Grippers are bolted to a robot's last axis through this piece. Positions are from the gearbox's output face, along the tool's axis.
- Gearbox output: 168 mm across, eight M8 threads on a 125 mm circle, 15° either side of four directions at right angles.
- Gripper face at 136 mm, with the holes of ISO 9409-1-125-6-M10: M10 threads on a 125 mm circle, 80 mm pilot, 10 mm pin hole. Some grippers use extra threads at 30° steps.
- An 80 mm cable tube is pressed in from the gearbox side. Its cables must be able to leave sideways.
- It carries 185 kg, centred up to 211 mm past the gripper face, and 1,350 N m of peak torque.
- Splashes and knocks. One for each of 300 robots a year.

Both hole circles measure 125 mm, so the gripper's end covers the M8 screws. I open four windows, 96 mm long and 80 mm wide, and the screws go in through them. Cables leave the same way.

The windows leave an 18 mm floor at the gearbox, a 22 mm ring at the gripper and four corner posts of about 520 mm² each where they are thinnest. The peak torque puts 1,350 / (4 × 0.072) = 4.7 kN across each post. Over half the window's length that bends it to about 120 MPa, so I use C45.

The body is round, so it is turned, with the 80 mm bore and a 168 mm recess that centres it on the gearbox. Windows and holes are milled and drilled afterwards. There are eleven M10 threads at 30° steps, with the reamed pin hole in the twelfth place. Over the windows they run through; over the posts they are 20 mm deep.

The part in CadQuery (millimetres):

```python
"""Tool adapter."""

import math
import cadquery as cq

TOOL_LENGTH = 340
EDGE = 0.5  # lead-in chamfer of turned pieces
J6_CARRIER_D = 168
J6_CARRIER_FACE = -204
TOOL_CIRCLE, TOOL_PILOT, TOOL_PIN = 125, 80, 10  # ISO 9409-1-125-6-M10, with five more threads between
ADAPTER_FLANGE_D, ADAPTER_ROOT_R, ADAPTER_TIP_R, ADAPTER_FLOOR, WINDOW = 182, 86, 78, 18, (96, 80, 17)
ADAPTER_ANGLES = [a + s for a in (0, 90, 180, 270) for s in (-15, 15)]
CLEAR_M8 = 9
THREAD_D, THREAD_CORE_D, THREAD_PITCH = 10, 8.5, 1.5


def ring(d, angles):
    """Points of a hole circle at a list of angles."""
    return [(d / 2 * math.cos(math.radians(a)), d / 2 * math.sin(math.radians(a))) for a in angles]


def drill(steps):
    """A blind hole down from z = 0 through (diameter, depth) steps, with a drill point."""
    points, z = [(0, 0)], 0
    for d, deep in steps:
        points += [(d / 2, -z), (d / 2, -deep)]
        z = deep
    points.append((0, -z - steps[-1][0] / 2 * math.tan(math.radians(31))))
    return cq.Workplane("XZ").polyline(points).close().revolve(360, (0, 0), (0, 1)).val()


ADAPTER_LONG = TOOL_LENGTH + J6_CARRIER_FACE
ADAPTER_OUTSIDE = [
    (ADAPTER_FLANGE_D / 2 - 1, -4),
    (ADAPTER_FLANGE_D / 2, -3),
    (ADAPTER_FLANGE_D / 2, 7),
    (ADAPTER_ROOT_R, 10),
    (ADAPTER_TIP_R, ADAPTER_LONG - 2),
    (ADAPTER_TIP_R - 2, ADAPTER_LONG),
]
ADAPTER_INSIDE = [
    (J6_CARRIER_D / 2 + EDGE, -4),
    (J6_CARRIER_D / 2, -4 + EDGE),
    (J6_CARRIER_D / 2, 0),
    (TOOL_PILOT / 2 + EDGE, 0),
    (TOOL_PILOT / 2, EDGE),
    (TOOL_PILOT / 2, ADAPTER_LONG - EDGE),
    (TOOL_PILOT / 2 + EDGE, ADAPTER_LONG),
]
TOOL_PIN_ANGLE = 45


def make_tool_adapter():
    adapter = (
        cq.Workplane("XZ")
        .polyline(ADAPTER_OUTSIDE + ADAPTER_INSIDE[::-1])
        .close()
        .revolve(360, (0, 0), (0, 1))
    )

    # windows through both ways
    high, wide, corner = WINDOW
    middle = (0, 0, ADAPTER_FLOOR + high / 2)
    long = 2 * ADAPTER_FLANGE_D
    adapter = adapter.cut(cq.Workplane("XY", origin=middle).box(long, wide, high).edges("|X").fillet(corner))
    adapter = adapter.cut(cq.Workplane("XY", origin=middle).box(wide, long, high).edges("|Y").fillet(corner))

    # clearance holes through the floor
    points = ring(TOOL_CIRCLE, ADAPTER_ANGLES)
    adapter = adapter.cut(
        cq.Workplane("XY").pushPoints(points).circle(CLEAR_M8 / 2).extrude(ADAPTER_FLOOR + 2)
    )

    # threads above the windows, at the major diameter
    top = cq.Workplane("XY", origin=(0, 0, ADAPTER_LONG))
    through = ADAPTER_LONG - ADAPTER_FLOOR - high + 4
    adapter = adapter.cut(top.pushPoints(points).circle(THREAD_D / 2).extrude(-through))

    # reamed pin hole and blind threads above the posts
    pin = drill([(TOOL_PIN, 14)])
    adapter = adapter.cut(
        top.pushPoints(ring(TOOL_CIRCLE, [TOOL_PIN_ANGLE])).eachpoint(lambda loc: pin.moved(loc), True)
    )
    thread = drill([(THREAD_D, 20), (THREAD_CORE_D, 20 + 2 * THREAD_PITCH)])
    posts = [TOOL_PIN_ANGLE + a for a in (90, 180, 270)]
    return adapter.cut(
        top.pushPoints(ring(TOOL_CIRCLE, posts)).eachpoint(lambda loc: thread.moved(loc), True)
    )


result = make_tool_adapter()
```
